Design the centre piece that stacks a hand-worked chuck on a welding table. It centres the chuck, and a rotating scroll rests on it. Heights are from the table's face.

- Table: a groove 6.5 mm deep, outer wall 356 mm, inner wall 328 mm.
- Base plate: 20 mm thick, 357 mm bore, twelve M12 threads on a 382 mm circle, at 24, 48, 72 and 96° from each of the three jaws. The screws come down through the chuck body.
- Chuck body above: a flat seat with a 356 mm register, 6.5 mm deep. The body guides the scroll sideways.
- Scroll: 416 mm bore. Its underside runs 8 mm below the body's seat.
- Handwheel: spokes under the scroll start at 228 mm radius. The rim hangs 24 mm below the scroll's underside and needs 40 mm of finger room over the table.
- Load: a 1 t ring, tilted upright, tips the chuck with about 4 kNm.
- 20 a year.

Finger room sets the height. With 60 mm above the base plate, the scroll runs 72 mm over the table and the wheel's rim 48 mm over it.

The outside diameter is 438 mm. That puts an 11 mm ledge under the scroll and leaves 9 mm to the spokes. Above the ledge an 8 mm step, 414 mm across, stands inside the scroll's bore without touching it, because the body does the guiding.

Two spigots of 355.9 mm centre the stack. The lower one passes through the base plate and 5 mm into the table, so the base needs no accurate bore. The upper one enters the body by 5 mm.

Twelve 13.5 mm holes pass the screws, which see at most about 4 × 4 / (12 × 0.382) = 3.5 kN each. S355 plate is plenty. The ring is flame-cut with a 320 mm bore and milled from both sides, the bore to 330 mm. It passes over the groove's 328 mm inner wall with only 1 mm to spare all round, and a flame cut through so thick a plate can be out by more.

The model, in CadQuery:

```python
"""Chuck hub. z = 0 is the base plate's top, 20 mm over the table's face; one jaw lies along +X."""

import math
import cadquery as cq

LEAD = 1  # lead-in on the spigots
CLEAR = {4: 4.5, 5: 5.5, 6: 6.6, 8: 9, 10: 11, 12: 13.5, 16: 17.5, 20: 22}


def polar(radius, angle):
    return radius * math.cos(math.radians(angle)), radius * math.sin(math.radians(angle))


JAWS = 3
JAW_ANGLES = [360 * k / JAWS for k in range(JAWS)]
CHUCK_BASE_T = 20
HUB_D, HUB_H, HUB_STEP = 438, 60, 8
HUB_BORE, HUB_SPIGOT_D, HUB_SPIGOT, REGISTER_PLAY = 330, 356, 5, 0.1  # one spigot centres it in the table, the other the body on it
BODY_SCREW = 12
BODY_CIRCLE = 382
BODY_HOLES = [polar(BODY_CIRCLE / 2, jaw + a) for jaw in JAW_ANGLES for a in (24, 48, 72, 96)]
SCROLL_BORE = 416

HUB_STEP_D, HUB_SPIGOT_R, HUB_FOOT = SCROLL_BORE - 2, (HUB_SPIGOT_D - REGISTER_PLAY) / 2, -CHUCK_BASE_T - HUB_SPIGOT
HUB_PROFILE = [(HUB_BORE / 2, HUB_FOOT), (HUB_SPIGOT_R, HUB_FOOT), (HUB_SPIGOT_R, 0), (HUB_D / 2, 0), (HUB_D / 2, HUB_H - HUB_STEP), (HUB_STEP_D / 2, HUB_H - HUB_STEP), (HUB_STEP_D / 2, HUB_H),
               (HUB_SPIGOT_R, HUB_H), (HUB_SPIGOT_R, HUB_H + HUB_SPIGOT), (HUB_BORE / 2, HUB_H + HUB_SPIGOT)]

result = (
    cq.Workplane("XZ")
    .polyline(HUB_PROFILE)
    .close()
    .revolve(360, (0, 0), (0, 1))
    .faces("<Z or >Z")
    .edges(cq.selectors.RadiusNthSelector(-1))
    .chamfer(LEAD)
    .copyWorkplane(cq.Workplane("XY", origin=(0, 0, HUB_H)))
    .pushPoints(BODY_HOLES)
    .hole(CLEAR[BODY_SCREW])
)
```
